Filled bags stand on short belt conveyors set end to end. Design the side of one conveyor that carries the undriven shaft ends. All sizes are from the drive shaft's axis; "upstream" is toward the other drum.

- The idler shaft lies 1,000 mm upstream and must be able to move 12 mm back toward the drive for belt fitting.
- Both drums arrive with their shafts welded in: 29.8 mm shoulders, 25 mm journals.
- Bearings sit on the outer face. They are two-bolt flange units, M10 at 99 mm, long way horizontal. The idler's screws are held by a loose strap behind the plate.
- The belt's top runs 78 mm above the axis, and bags may overhang it.
- A 60 mm box rail runs along the inner face, 152 to 212 mm below the axis.
- Conveyors repeat every 1,160 mm.

Each shaft end pulls with up to 1.2 kN. Yearly need: 48.

A shaft with its drum welded on cannot be threaded through a closed hole, so both shaft openings are slots open at the top. The drive slot is 33 mm wide for the 29.8 mm shoulder. The idler slot is 45 mm, which adds the 12 mm of travel, and its two screw holes become slots 23 by 11 mm.

The plate is laser-cut from 8 mm S235. That thickness gives the fixed bearing's M10 threads 0.8 of a diameter, the height of a nut, so they are tapped straight into it.

The top edge is 72 mm above the axis. It stays 6 mm under the belt's surface, and an overhanging bag does not rub on it. The lower edge is at 204 mm below, 8 mm above the rail's underside, which leaves a ledge for the weld.

At 1,156 mm long, the plate leaves 4 mm to its neighbour.

CAD program (CadQuery, mm):

```python
"""Support bearing side."""

import cadquery as cq

SIDE_T = 8  # conveyor side plates
SHAFT_SLOT = 33
BELT_T = 3
BEARING_BOLT_D = 10
BEARING_BOLT_X = 49.5
CLEARANCE = 11  # ISO 273, medium
LARGE_DRUM = 150
BELT_Z = 920
SPINE_Z = 630
SUPPORT_PITCH = 1160
SUPPORT_SPAN = 1000
SUPPORT_Z = BELT_Z - BELT_T - LARGE_DRUM / 2
TAKE_UP = 12

# z = 0 is the outer face; x runs upstream from the drive drum.
left, right = -78, SUPPORT_PITCH - 82
bottom, top = SPINE_Z + 8 - SUPPORT_Z, BELT_Z - 6 - SUPPORT_Z
take_up_x = SUPPORT_SPAN - TAKE_UP / 2
take_up_slot = SHAFT_SLOT + TAKE_UP

result = (
    cq.Workplane("XY")
    .box(right - left, top - bottom, SIDE_T, centered=False)
    .translate((left, bottom, -SIDE_T))
    .edges("|Z")
    .fillet(3)
    # Shaft slots, open at the top
    .faces(">Z")
    .workplane(origin=(0, 0, 0))
    .pushPoints([(0, top)])
    .slot2D(2 * top + SHAFT_SLOT, SHAFT_SLOT, 90)
    .cutThruAll()
    .pushPoints([(take_up_x, top)])
    .slot2D(2 * top + take_up_slot, take_up_slot, 90)
    .cutThruAll()
    # Take-up screw slots
    .pushPoints([(take_up_x - BEARING_BOLT_X, 0), (take_up_x + BEARING_BOLT_X, 0)])
    .slot2D(CLEARANCE + TAKE_UP, CLEARANCE)
    .cutThruAll()
    # Tapped holes for the bearing bolts
    .pushPoints([(-BEARING_BOLT_X, 0), (BEARING_BOLT_X, 0)])
    .circle(BEARING_BOLT_D / 2)
    .cutThruAll()
)
```
